Two braking resistors of a motion platform hang under its control box. They need a housing that keeps fingers off them and leads the box's cooling air past them. Datum: the box's centre, z up from the floor.

- The box's flat underside is at z = 66. Air, some 40 m3/h, comes down through a 70 mm square opening centred at (0, -194).
- Three spacers with M4 threads reach down to z = 16 at (60, -215), (-60, -215) and (0, 142).
- Each resistor is 170 by 62 by 32 mm, with M4 lugs 182 mm apart, and stands on 10 mm spacers. Their leads come down at (55, -56).
- The fins may reach 150 C.
- Room: x within 85 each way, y from -237 to 185, at least 10 mm off the floor.
- 20 a year.

This is a shallow tray that shuts against the box's underside. At 20 a year I laser cut and fold it from 3 mm 5052, which bends without cracking. Black anodising stands the heat and radiates it.

It is 154 mm wide and 405 mm long. The resistors lie side by side with 14 mm between them and 5 mm to each wall, at the far end from the air's opening, so the air must pass along their fins. It leaves by six slots in the end wall, 63 by 8 mm: about 2,900 mm² in all, or nearly 4 m/s at 40 m3/h. Slots 8 mm wide keep fingers out.

The walls rise to z = 66 and run on past the bends to close the corners. The floor has three clearance holes for the spacers and four M4 threads for the resistors. Its underside is 13 mm off the ground.

The part in CadQuery (millimetres):

```python
"""Resistor duct. Shuts the braking resistors in under the control box, away from floor and fingers. The fans' air leaves the box through it, along their fins"""

import math
import cadquery as cq

CLEAR = {3: 3.4, 4: 4.5, 5: 5.5, 6: 6.6, 8: 9, 12: 13.5}
FLOOR_INNER = 20  # from the middle of the tubes up to the straps under the box
FLOOR_Z = 42
BOX_T = 3
STRAP_T = 4
LUG = 12
DUCT_X = 77
DUCT_FRONT = -235
DUCT_BACK = 170
DUCT_H = 50
DUCT_SLOT = 8
RESISTOR_X = 38
RESISTOR_Y = 57
RESISTOR_LENGTH = 170
BOX_Z = FLOOR_Z + FLOOR_INNER + STRAP_T
SIDES = (1, -1)

DUCT_FLOOR = BOX_Z - DUCT_H
DUCT_POSTS = [(60, -215), (-60, -215), (0, 142)]
RESISTOR_BOLTS = [(s * RESISTOR_X, RESISTOR_Y + t * (RESISTOR_LENGTH + LUG) / 2) for s in SIDES for t in SIDES]


def pan(corners, z, height, over):
    """A floor with a wall folded up from each side. Above the bend the walls run on by over, and close the corners."""
    body = cq.Workplane("XY", origin=(0, 0, z)).polyline(corners).close().extrude(BOX_T)
    floor = [cq.Vector(x, y, z) for x, y in corners]
    r = 2 * BOX_T
    c = math.sqrt(0.5)
    for a, b in zip(floor, floor[1:] + floor[:1]):
        length = (b - a).Length
        along = (b - a).normalized()
        section = cq.Plane(origin=a, xDir=along.cross(cq.Vector(0, 0, 1)), normal=along * -1)
        wall = (
            cq.Workplane(section)
            .moveTo(0, 0)
            .threePointArc((r * c, r - r * c), (r, r))
            .lineTo(r, height)
            .lineTo(BOX_T, height)
            .lineTo(BOX_T, r)
            .threePointArc((BOX_T * c, r - BOX_T * c), (0, BOX_T))
            .close()
            .extrude(-length)
        )
        ends = (
            cq.Workplane(section)
            .workplane(offset=over)
            .moveTo(BOX_T, 2.5 * BOX_T)
            .lineTo(r, 2.5 * BOX_T)
            .lineTo(r, height)
            .lineTo(BOX_T, height)
            .close()
            .extrude(-(length + 2 * over))
        )
        body = body.union(wall).union(ends)
    return body


inset = 2 * BOX_T
x, front, back = DUCT_X - inset, DUCT_FRONT + inset, DUCT_BACK - inset
part = pan([(x, front), (x, back), (-x, back), (-x, front)], DUCT_FLOOR - BOX_T, DUCT_H + BOX_T, BOX_T - 0.5)

# air outlets
outlets = (
    cq.Workplane("XZ", origin=(0, DUCT_BACK, DUCT_FLOOR + 0.6 * DUCT_H))
    .rarray(DUCT_X - 10, 1.5 * DUCT_SLOT, 2, 3)
    .slot2D(DUCT_X - 14, DUCT_SLOT)
    .extrude(BOX_T)
)

result = (
    part.cut(outlets)
    .copyWorkplane(cq.Workplane("XY", origin=(0, 0, DUCT_FLOOR)))
    .pushPoints(DUCT_POSTS)
    .hole(CLEAR[4], BOX_T)
    .copyWorkplane(cq.Workplane("XY", origin=(0, 0, DUCT_FLOOR)))
    .pushPoints(RESISTOR_BOLTS)
    .hole(4, BOX_T)
)
```
